Keep rain and dust (IP55) out of the seam between two aluminium housing halves, outdoors from -20 °C up to a housing warmed by its own losses. The seam must open again for service.

All sizes are about the shaft axis. Each rim is flat and 181 mm across, with eight bosses, 17 mm across, on a 172 mm circle at 45 degrees. The bore is 172 mm with a 0.5 mm lead-in, and a steel core of that diameter passes through the seam. M6 screws pass six of the bosses, each in a 9 mm channel that is open towards the core. The other two bosses have the same open channel, without a screw.

A hard stop elsewhere sets the closed gap at 2.4 mm, give or take 0.15 mm, so the seal carries no clamping load. 3,000 a year.

The gap is fixed, so thickness alone sets the squeeze. A 3 mm sheet closed to 2.4 mm is squeezed by 20%, and by 15 to 25% over the gap's tolerance. Common 3 mm sheet strays by 0.3 mm, which would widen this to 6 to 32%. The sheet must therefore be ordered within 0.15 mm, which keeps the squeeze between 10 and 29%. EPDM stands weather and cold, and a flat shape can be cut from sheet on a steel-rule die, with no mould.

The ring runs from 172 to 179 mm across. It fits round the core, which centres it, and is cut to end 1 mm inside the drum's edge. Squeezed rubber keeps its volume and the core bars its way inwards, so the strip spreads outwards by about 0.9 mm and ends nearly flush. With the thickest sheet and the narrowest gap it stands out by about 0.4 mm, which does no harm.

At each boss the strip swings outwards round the screw as part of a ring, 7.2 mm inside and 14.2 mm outside. This clears an M6 screw by 0.6 mm and keeps the seal outside the open channel, with 2.6 mm of rubber on the boss beyond it. All eight bosses get the same shape, so the gasket fits in any of eight positions.

The model, in OpenSCAD:

```openscad
// Gasket.

$fn = 360;

BOSSES = 8;
BOSS_CIRCLE = 172;
GASKET_T = 3;    // squeezed to the seam by 20%
GASKET_W = 3.5;
STATOR_D = 172;
NOTCH_D = 7.2;

module on_bosses() {
    for (i = [0 : BOSSES - 1])
        rotate(i * 360 / BOSSES)
            translate([BOSS_CIRCLE / 2, 0])
                children();
}

module gasket() {
    linear_extrude(height = GASKET_T)
        difference() {
            union() {
                circle(r = STATOR_D / 2 + GASKET_W);
                on_bosses() circle(r = NOTCH_D / 2 + GASKET_W);
            }
            on_bosses() circle(r = NOTCH_D / 2);
            circle(r = STATOR_D / 2);
        }
}

gasket();
```
